Inside a combat robot, the two wheel-motor controllers and the radio box should be built up as one unit on the bench, then dropped in on rubber mounts. Please design the panel that carries them.

From the panel's centre, the four mounts stand at ±70 mm across and ±43 mm fore and aft, each 15 mm wide with an M5 thread on top. The radio box is 88 mm square, in the middle, and takes 2.9 mm tapping screws from below at ±38 by ±38. The controllers are 56 mm across by 70 mm, 130 g each, centred 78 mm to each side. M4 threads in their undersides lie at (56, −18), (100, 18), (−100, −18) and (−56, 18). They run warm and have fans on top.

Hits shake everything hard. We build one.

A flat plate is all this needs, so it is 3 mm 6061-T6, laser-cut and tumbled. Aluminium also draws some heat from the undersides of the controllers.

The row of boxes sets the width. The controllers end 106 mm from the centre, and the panel goes 2 mm further on each side, to 216 mm. Between radio box and controller 6 mm stays open. Fore and aft it measures 102 mm, which leaves 5 mm of metal outside each mount hole.

Those screws must go in last, from above, with everything fitted. At 43 mm they stand 8 mm past the controllers' edges, and an M5 button head needs under 5 mm of that. The other eight holes, four of 4.5 mm and four of 3.4 mm, take screws from below, put in on the bench. Corners of 5 mm radius keep the plate from cutting leads that pass it.

CAD program (build123d, mm):

```python
"""Drive panel."""

from build123d import *

LONG_RAIL_X = 70
MOUNT_Y = (92, 178)
PANEL_T = 3
PANEL_L = 102
CONTROLLER = (56, 70, 28)
DRIVE_CONTROLLER_X, WEAPON_CONTROLLER_X = 78, 46
CONTROLLER_SCREWS = [(-22, -18), (22, 18)]
BOX_BOSS = (38, 38)
CLEAR = {3: 3.4, 4: 4.5, 5: 5.5, 6: 6.6, 8: 9, 10: 11, 12: 13, 16: 17.5}
SIDES = (1, -1)


def corners(x, y):
    return [(i * x, j * y) for i in SIDES for j in SIDES]


DRIVE_HOLES, WEAPON_HOLES = ([(s * middle + x, y) for s in SIDES for x, y in CONTROLLER_SCREWS] for middle in (DRIVE_CONTROLLER_X, WEAPON_CONTROLLER_X))
width = 2 * DRIVE_CONTROLLER_X + CONTROLLER[0] + 4
holes = ((DRIVE_HOLES, CLEAR[4]), (corners(*BOX_BOSS), CLEAR[3]))

with BuildPart() as part:
    with BuildSketch():
        RectangleRounded(width, PANEL_L, 5)
        for places, d in ((corners(LONG_RAIL_X, (MOUNT_Y[1] - MOUNT_Y[0]) / 2), CLEAR[5]), *holes):
            with Locations(*places):
                Circle(d / 2, mode=Mode.SUBTRACT)
    extrude(amount=PANEL_T)

result = part.part
```
